Background: a gripper's two jaws hang on shafts under a sheet hood. This plate closes one end of the hood and carries one end of both shafts. The datum is the middle of the hood's top face.

- Hood section: 4 mm sheet, flat to 108 mm each side, bent with a 10 mm outer radius. Its skirts end 156 mm out and 114 mm down. The hood is 402 mm long.
- Shafts: 20 mm, 105 mm each side and 120 mm down, in welded bosses 15 mm long on the inner face.
- Load: up to 2.5 kN at each shaft.
- The jaws' backs, 336 mm wide and centred on the hood's length, swing outward just below the skirts.
- The sack's top lies 233 mm down.
- A handle bolts on outside with four M6 screws, 32 and 70 mm toward the operator, 21 and 43 mm down.
- 200 a year.

The plate follows the hood's section, so one weld closes the end: 10 mm radii at the top corners, then straight edges beside the skirts. It runs on down to 222 mm, 11 mm above the sack, which gives the shafts plenty of metal all round.

Sheet of 4 mm S235 matches the hood for welding. Each 20 mm hole would see 31 MPa even without its boss. The holes are reamed in line with the opposite plate after welding, because weld shrinkage would make the shafts bind.

Below the skirts the plate's sides are free and would flex. There each edge is folded inward as a rim, standing 33 mm deep overall. Its edge stays 4 mm clear of the swinging jaw backs. The outline and the four 6.6 mm holes for the handle are laser-cut before folding.

CAD program (build123d, mm):

```python
"""Cheek. x = 0 is the hood's middle, with the operator toward -x; y = 0 is the hood's top; z = 0 is the plate's outer face, with +z inward."""

from math import acos, atan2, cos, degrees, hypot, radians, sin
from build123d import *

PIN_D = 20
SHEET, SHEET_R = 4, 6  # hood, cheeks and jaws, and their inside bend radius
HOOD_Z = -865
HOOD_FLAT = 108
CHEEK_FLAT, CHEEK_KNEE, CHEEK_H, CHEEK_RIM = 157, 118, 222, 23
HINGE_X, HINGE_Z = 105, -985
AXLE_HOLDER = (60, 20, 5)
HOLDER_SCREWS = 36
HOLDER_SLOT = (5.3, 4)
HANDLE_PAD_AT = (66, -897)
PAD_SCREWS = (38, 22)
PAD_SCREWS_X = 51


def polar(r, angle):
    return r * cos(radians(angle)), r * sin(radians(angle))


def ahead(point, length, angle):
    return tuple(a + b for a, b in zip(point, polar(length, angle)))


def belt(*circles):
    """The outline drawn tight round circles (x, y, r), counter-clockwise; r = 0 is a corner."""
    spans = []
    for (x0, y0, r0), (x1, y1, r1) in zip(circles, circles[1:] + circles[:1]):
        normal = degrees(atan2(y1 - y0, x1 - x0) - acos((r0 - r1) / hypot(x1 - x0, y1 - y0)))
        spans.append((ahead((x0, y0), r0, normal), ahead((x1, y1), r1, normal), normal))
    with BuildSketch() as outline:
        with BuildLine():
            for (x, y, r), before, after in zip(circles, spans[-1:] + spans, spans):
                if r:
                    ThreePointArc(before[1], ahead((x, y), r, before[2] + (after[2] - before[2]) % 360 / 2), after[0])
                Line(after[0], after[1])
        make_face()
    return outline.sketch


def peg(at, along, d, length, mode=Mode.ADD):
    """A round from a point along a direction."""
    with Locations(Plane(at, z_dir=along)):
        Cylinder(d / 2, length, align=(Align.CENTER, Align.CENTER, Align.MIN), mode=mode)


def drill(at, along, d, depth):
    peg(at, along, d, depth, Mode.SUBTRACT)


def fold(x, side, angle, y0, y1, leg, t=SHEET, r=SHEET_R):
    """Bends a leg up from the edge at x of a sheet on z = 0. The leg's outline starts at x = 0, where the bend ends."""
    hinge = Axis((x, 0, t + r), (0, -side, 0))
    edge = Face(Wire.make_polygon([(x, y0, 0), (x, y1, 0), (x, y1, t), (x, y0, t)]))
    revolve(edge, hinge, angle)
    flat = Solid.extrude(leg.face(), (0, 0, t))
    add((flat if side > 0 else flat.mirror(Plane.YZ)).translate((x, 0, 0)).rotate(hinge, angle))


def square_pattern(pitch):
    return [(sx * pitch / 2, sy * pitch / 2) for sx, sy in ((-1, -1), (1, -1), (1, 1), (-1, 1))]


UP = (0, 0, 1)
SIDES = (1, -1)
CHEEK_PINS = [(side * HINGE_X, HINGE_Z - HOOD_Z) for side in SIDES]
PAD_HOLES = [(PAD_SCREWS_X + sx * PAD_SCREWS[0] / 2, HANDLE_PAD_AT[1] + sz * PAD_SCREWS[1] / 2) for sx, sz in square_pattern(2)]
HOLDER_DROP = PIN_D / 2 - HOLDER_SLOT[1] + AXLE_HOLDER[1] / 2
HOLDER_HOLES = [(side * HOLDER_SCREWS / 2, -HOLDER_DROP) for side in SIDES]


def cheek_flats(side):
    """The cheek on that side, with y = 0 at the hood's top, and its two rims. The far one (1) takes the axle holders."""
    r = SHEET + SHEET_R
    with BuildSketch() as outline:
        add(belt((-CHEEK_FLAT, -CHEEK_H, 0), (CHEEK_FLAT, -CHEEK_H, 0), (CHEEK_FLAT, -CHEEK_KNEE, 0), (HOOD_FLAT, -r, r), (-HOOD_FLAT, -r, r), (-CHEEK_FLAT, -CHEEK_KNEE, 0)))
        with Locations(*[(side * x, z - HOOD_Z) for x, z in PAD_HOLES]):
            Circle(6.6 / 2, mode=Mode.SUBTRACT)
        if side > 0:
            with Locations(*CHEEK_PINS), Locations(*HOLDER_HOLES):
                Circle(9 / 2, mode=Mode.SUBTRACT)
    rim = belt((0, -CHEEK_H, 0), (CHEEK_RIM - 3, 3 - CHEEK_H, 3), (CHEEK_RIM - 3, -CHEEK_KNEE - 3, 3), (0, -CHEEK_KNEE, 0))
    return outline.sketch, [(end * CHEEK_FLAT, end, 90, -CHEEK_H, -CHEEK_KNEE, rim) for end in SIDES]


side = -1

outline, rims = cheek_flats(side)
with BuildPart() as cheek:
    extrude(outline, amount=SHEET)
    for rim in rims:
        fold(*rim)
    for x, y in CHEEK_PINS:
        drill((x, y, 0), UP, PIN_D, SHEET)

result = cheek.part
```
